- Two of these cross a floating suction nozzle: one is its hinge, the other limits its swing in a slot.
- Datum: the nozzle's middle plane.
- Two fixed steel cheeks, 4 mm thick, have their outer faces 40.5 mm to each side, with 8.25 mm holes.
- The nozzle's two plastic arms run just inside the cheeks, centred 31.8 mm from the middle. Their hinge holes are 8.3 mm and the slots 8.6 mm wide.
- Gearboxes start 52 mm to each side.
- Load: 200 N across the hinge, shared by both arms, if the nozzle runs against a step.
- It must come out for service, once nozzle and cheeks are off the robot. Dust and carpet are near.
- 24 a year.

The holes call for an 8 mm pin, and bright bar already has that size and finish. I choose 303 stainless because it turns easily and needs no plating that would wear in the plastic arms.

Each arm passes 100 N to a cheek 6.7 mm away, which is 0.67 N m and about 13 MPa in an 8 mm round.

A head on one end would mean turning down larger bar. Instead both ends get a groove for a standard 6 mm E-clip, so the pin can be pulled from either side. The grooves begin 40.9 mm from the middle, 0.4 mm outside each cheek, so the clips don't bind. At 90 mm long, the pin leaves 3.3 mm of metal beyond each groove and stays 7 mm clear of the gearboxes. The ends have 0.5 mm chamfers to find the holes.

The part in build123d (millimetres):

```python
"""Pin. The nozzle's pivot and stop pin, with grooves for DIN 6799 clips."""

from build123d import *

SIDES = (-1, 1)
LEAD_IN = 0.5
CHEEK_X, CHEEK_T, PIN_D, PIN_L, PIN_GROOVE_D, PIN_GROOVE_W = 36.5, 4, 8, 90, 6, 0.8
PIN_GROOVE = CHEEK_X + CHEEK_T + 0.4


def outline(points):
    return Face(Wire.make_polygon([(u, v, 0) for u, v in points]))


def turned(points):
    """The half section (radius, height) of a round piece."""
    return Plane.XZ * outline(points)


with BuildPart() as pin:
    Cylinder(PIN_D / 2, PIN_L)
    chamfer(pin.edges().filter_by(GeomType.CIRCLE), LEAD_IN)
    for s in SIDES:
        low, high = sorted((s * PIN_GROOVE, s * (PIN_GROOVE + PIN_GROOVE_W)))
        revolve(turned([(PIN_GROOVE_D / 2, low), (PIN_D, low), (PIN_D, high), (PIN_GROOVE_D / 2, high)]), Axis.Z, mode=Mode.SUBTRACT)

result = pin.part
```
